Where a hard-chromed 9.94 mm piston rod leaves its cylinder, it needs a bearing that also closes the open side of the rod seal's 13.5 mm groove. The datum is the housing face round that groove, at the end of a 29 mm seat 4.6 mm deep. A compression spring, 28 mm outside and of 2.5 mm wire, surrounds the rod and needs something to stand on and to centre it; it pushes toward the datum with 128 to 182 N. The piston comes within 21 mm of the datum along the rod. Strokes are 9 mm at 0.3 m/s. The seal must be renewable from the piston's side. Make 600 yearly.

The spring always pushes toward the housing, so it can hold the bush in place. That saves a press fit or a ring, and with the spring out the bush slides off and frees the seal.

A 28.9 mm flange, 2 mm thick, drops into the 29 mm seat and covers the seal's groove. The spring stands on its other side. The 22 mm boss fits inside the spring's 23 mm bore and centres it.

The bore is 10 mm and 8 mm long, with 0.06 mm of play on the rod and a chamfer at each end. Phosphor bronze runs well on hard chrome. Boss, flange and bore are turned in one chucking, so they share an axis; the seat face follows in a second.

CAD program (CadQuery, mm):

```python
"""Rod bush. From the face that bears on the body and closes the rod seal's gland."""

import cadquery as cq

EDGE = 0.5
LEAD_IN = 0.3
BUSH_SEAT_D = 29
ROD_BORE = 10
BUSH_FLANGE_D, BUSH_FLANGE_T = BUSH_SEAT_D - 0.1, 2
BUSH_D, BUSH_LENGTH = 22, 8  # it centres the spring


def turned(outline):
    """A piece turned about Z from its half section of (diameter, z) corners."""
    return (
        cq.Workplane("XZ")
        .polyline([(d / 2, z) for d, z in outline])
        .close()
        .revolve(360, (0, 0, 0), (0, 1, 0))
    )


e, low = LEAD_IN, -BUSH_LENGTH

result = turned([
    (ROD_BORE + 2 * e, low), (BUSH_D - 2 * EDGE, low), (BUSH_D, low + EDGE), (BUSH_D, -BUSH_FLANGE_T), (BUSH_FLANGE_D, -BUSH_FLANGE_T),
    (BUSH_FLANGE_D, -e), (BUSH_FLANGE_D - 2 * e, 0), (ROD_BORE + 2 * e, 0), (ROD_BORE, -e), (ROD_BORE, low + e),
])
```
